- Joins rails, skins and a pressure housing in an underwater vehicle; 84 a year.
- Datum: the hull's axis; angles from the top.
- Inside: a bonded liner of 297.9 outside diameter.
- Outside: skins of inside radius 205. Two skins meet over the ring's middle, each with M6 screws 11 from it, at 20, 76, 104 and 160° to both sides.
- Top bar 70 x 20, inner face at radius 178, two M8 screws 22 off centre. Side and bottom bars 50 x 12, inner face at 190, two M8 screws 13 off centre.
- A bulkhead on one face: eight M8 screws at radius 166, 14° to each side of top, sides and bottom.
- Eight M8 rods pass through at radius 170, at 22, 68, 112 and 158° to both sides.
- Cable bundles pass at the four diagonals, and up to two thin leads under the top bar; plugs are 16 across, at the diagonals up to 22.
- Lift: 4.5 kN through the top bar. Sea water.

Every interface lies in one flat outline or is a drilled hole, so the ring is milled from 6061-T6 plate, drilled and anodised. One pattern serves every position, which keeps 84 a year to a single program.

It is 35 mm thick. Two rows of M6 threads 22 mm apart then keep 6.5 mm from hole centre to face, and the rail screws fit between them. The bore is 298 mm for the liner. The notches are 14 mm wider than their bars, so the cutter's 7 mm corners lie beside them.

Four curved windows, 32 mm wide, pass the cables. They leave 11 mm of metal inside and 13 mm outside: 24 x 35 = 840 mm². With 4.5 kN shared by two sides, the direct stress is under 3 MPa. Bending counts for more: at 45° each side's 2.25 kN puts 1.6 kN of shear across a window, 0.8 kN on each strip. Over half the window's length of 106 mm that is 0.8 x 53 = 42 N m; the 11 mm strip has 35 x 11² / 6 = 706 mm³, so it sees about 60 MPa, a quarter of the 240 MPa at which 6061-T6 yields. The 28 x 20 mm duct at the top leaves only 4 and 5 mm, but the top bar is screwed across it and bridges that place.

The part in CadQuery (millimetres):

```python
"""Ring frame."""

import math
import cadquery as cq

HULL_R = 210
SKIN = 5
SKIN_CLOCKS = (-76, -20, 20, 76)  # screws of one half shell
SKIN_ROW = 11  # from the middle of a ring frame to a row of skin screws
CABLE_WAY = 20
RING_R, RING_BORE_R, RING_T = HULL_R - SKIN, 149, 35
QUARTERS, DIAGONALS = (0, 90, 180, 270), (45, 135, 225, 315)
NOTCH_CORNER = 7
WINDOW_R, WINDOW_W, WINDOW_ARC = 176, 32, 24
TOP_DUCT_R, TOP_DUCT = 163, (28, CABLE_WAY)
ROD_R, ROD_CLOCKS = 170, (22, 68, 112, 158, 202, 248, 292, 338)
SPINE_W = 70
SPINE_R = 178
SPINE_SCREW = 22
RAIL_W = 50
RAIL_R = 190
RAIL_SCREW = 13
BULKHEAD_SCREW_R = 166
BULKHEAD_CLOCKS = [c + side * 14 for c in QUARTERS for side in (-1, 1)]
PITCH = {3: 0.5, 4: 0.7, 5: 0.8, 6: 1, 8: 1.25, 10: 1.5, 12: 1.75, 16: 2}
CLEARANCE = {3: 3.4, 4: 4.5, 5: 5.5, 6: 6.6, 8: 9, 10: 11}


def polar(clock, r):
    return r * math.sin(math.radians(clock)), r * math.cos(math.radians(clock))


def dial(clock, r, z=0):
    """On the face of a round piece."""
    return cq.Location((*polar(clock, r), z))


def rim(clock, r, z):
    """On the rim of a round piece: z outward."""
    return cq.Location((0, 0, 0), (0, 0, 1), -clock) * cq.Location((0, r, z), (1, 0, 0), -90)


def plain(at, d, depth):
    return {"at": at, "d": d, "depth": depth}


def clear(at, m, thickness):
    return plain(at, CLEARANCE[m], thickness + 1)


def tapped(at, m, thread):
    return plain(at, round(m - PITCH[m], 2), thread + 3 * PITCH[m]) | {"tap": m, "tap_depth": thread}


def drill(body, holes):
    """Cuts the holes, with their drill points, from the body."""
    cutters = []
    for h in holes:
        r, depth = h["d"] / 2, h["depth"]
        mouth = [(r, 1)]
        if "tap" in h:
            mouth = [(h["tap"] / 2, 1), (h["tap"] / 2, -h["tap_depth"]), (r, -h["tap_depth"])]
        cutter = section([(0, 1), *mouth, (r, -depth), (0, -depth - 0.6 * r)]).revolve(360, (0, 0), (0, 1))
        cutters.append(cutter.val().moved(h["at"]))
    return body.cut(cq.Workplane().newObject(cutters))


def section(points):
    """Half section of a round piece from (radius, z) points."""
    return cq.Workplane("XZ").polyline(points).close()


SKIN_ROUND = [c + half for half in (0, 180) for c in SKIN_CLOCKS]
RING_NOTCHES = [(0, SPINE_W, SPINE_R, SPINE_SCREW, 17.5)] + [(c, RAIL_W, RAIL_R, RAIL_SCREW, 16) for c in QUARTERS[1:]]
RING_ROD_HOLES = [clear(dial(c, ROD_R, RING_T), 8, RING_T) for c in ROD_CLOCKS]
RING_FACE_HOLES = [tapped(dial(c, BULKHEAD_SCREW_R, RING_T), 8, 21) for c in BULKHEAD_CLOCKS]
RING_RIM_HOLES = [tapped(rim(c, RING_R, RING_T / 2 + row), 6, 17) for c in SKIN_ROUND for row in (-SKIN_ROW, SKIN_ROW)] + [
    tapped(rim(c, floor, RING_T / 2) * cq.Location((side * pitch, 0, 0)), 8, thread)
    for c, _, floor, pitch, thread in RING_NOTCHES for side in (-1, 1)]


ring = cq.Workplane("XY").circle(RING_R).circle(RING_BORE_R).extrude(RING_T)

for clock, width, floor, *_ in RING_NOTCHES:
    notch = (
        cq.Workplane("XY")
        .box(width + 2 * NOTCH_CORNER, 60, RING_T, centered=(True, True, False))
        .edges("|Z").fillet(NOTCH_CORNER)
        .translate((0, floor + 30, 0))
    )
    ring = ring.cut(notch.rotate((0, 0, 0), (0, 0, 1), -clock))

# cable windows
half_arc = WINDOW_ARC / 2
inner, outer = WINDOW_R - WINDOW_W / 2, WINDOW_R + WINDOW_W / 2
window = (
    cq.Workplane("XY")
    .moveTo(*polar(-half_arc, outer))
    .threePointArc((0, outer), polar(half_arc, outer))
    .tangentArcPoint(polar(half_arc, inner), relative=False)
    .threePointArc((0, inner), polar(-half_arc, inner))
    .tangentArcPoint(polar(-half_arc, outer), relative=False)
    .close()
    .extrude(RING_T)
)
for clock in DIAGONALS:
    ring = ring.cut(window.rotate((0, 0, 0), (0, 0, 1), -clock))

ring = ring.cut(cq.Workplane("XY").center(0, TOP_DUCT_R).slot2D(*TOP_DUCT).extrude(RING_T))

result = drill(ring, RING_ROD_HOLES + RING_FACE_HOLES + RING_RIM_HOLES)
```
